Each side of a robot's forearm has an open belt drive that must be shut against paint mist and knocks. Fitters open it to change belts.

Measure from the bend axis, rearward, and from the flat side face. That face is 88 mm high with half-round ends; it runs from 44 mm ahead of the axis to 356 mm behind. You may put threads anywhere in its rim that the drives leave free.

The pulleys stand 24.7 mm high. On one side the motor is 150 mm behind the axis, on the other 255; each sits on a plate 90 mm long, 64 high and 4.8 thick. Round the bend axis lies a flange 77 mm across and 4 mm thick. One design for both sides would halve our spares. That makes 2,000 pieces a year.

The main question is where the screws go if one cover is to fit both sides. The motor plates take up 105 to 195 mm behind the axis on one side and 210 to 300 on the other. Screws at 55, 203 and 306 mm, 38 mm above and below the middle, miss both.

The cover is A356, sand cast without a core: its inside is open at the joint and tapers, so a simple pattern draws straight out of the sand. Its walls are 3.5 mm with 4° of draft. It stands 30 mm high, so the inside is 26.5 and clears the pulleys by 1.8. At the joint it is 81 mm wide inside, enough for the 77 mm flange.

Scallops let the six M4 heads down onto seats 4 mm thick, so that short screws do and no long tool is needed. The joint face is milled and sealed with liquid gasket, which is renewed each time the cover has been off, and the top edge is rounded to 11 mm.

CAD program (CadQuery, mm):

```python
"""Belt cover. The bend axis is at x = 640, and x falls to the rear; z = 0 is the joint with the forearm's side face."""

import cadquery as cq

FOREARM_L = 640
CLEAR = {3: 3.4, 4: 4.5, 5: 5.5, 6: 6.6, 8: 9, 10: 11}

COVER_WALL = 3.5
BODY_Y = 328
BODY_H = 88
COVER_SPOTS, COVER_H = [(u, v) for u in (334, 437, 585) for v in (-38, 38)], 30
COVER_SEAT = 4


def prism(width, height, draft, edge):
    """Extrudes the cover's stadium, with draft and a rounded far edge."""
    return (
        cq.Workplane("XY", origin=((BODY_Y + FOREARM_L) / 2, 0, 0))
        .slot2D(FOREARM_L - BODY_Y + width, width)
        .extrude(height, taper=draft)
        .faces(">Z")
        .edges()
        .fillet(edge)
    )


def cover_rooms():
    rooms = prism(BODY_H - 2 * COVER_WALL, COVER_H - COVER_WALL, 4, 11 - COVER_WALL)
    for u, v in COVER_SPOTS:
        post = cq.Solid.makeCone(8.5, 10.5, COVER_H, pnt=cq.Vector(u, v, 0))
        rooms = rooms.cut(cq.Workplane(obj=post))
    return rooms


def cover_skin():
    skin = prism(BODY_H, COVER_H, 4, 11)
    for u, v in COVER_SPOTS:  # scallops for the screws' heads
        scallop = (
            cq.Workplane(cq.Plane(origin=(u, v, COVER_H), xDir=(0, v, 0), normal=(0, 0, -1)))
            .center(6, 0)
            .slot2D(12 + 13, 13)
            .extrude(COVER_H - COVER_SEAT - 1, taper=3)
        )
        skin = skin.cut(scallop)
    return skin


cover = (
    cover_skin()
    .cut(cover_rooms())
    .copyWorkplane(cq.Workplane("XY", origin=(0, 0, COVER_SEAT + 1)))
    .pushPoints(COVER_SPOTS)
    .cboreHole(CLEAR[4], 8.5, 1)  # screw holes and screw seats
)

result = cover
```
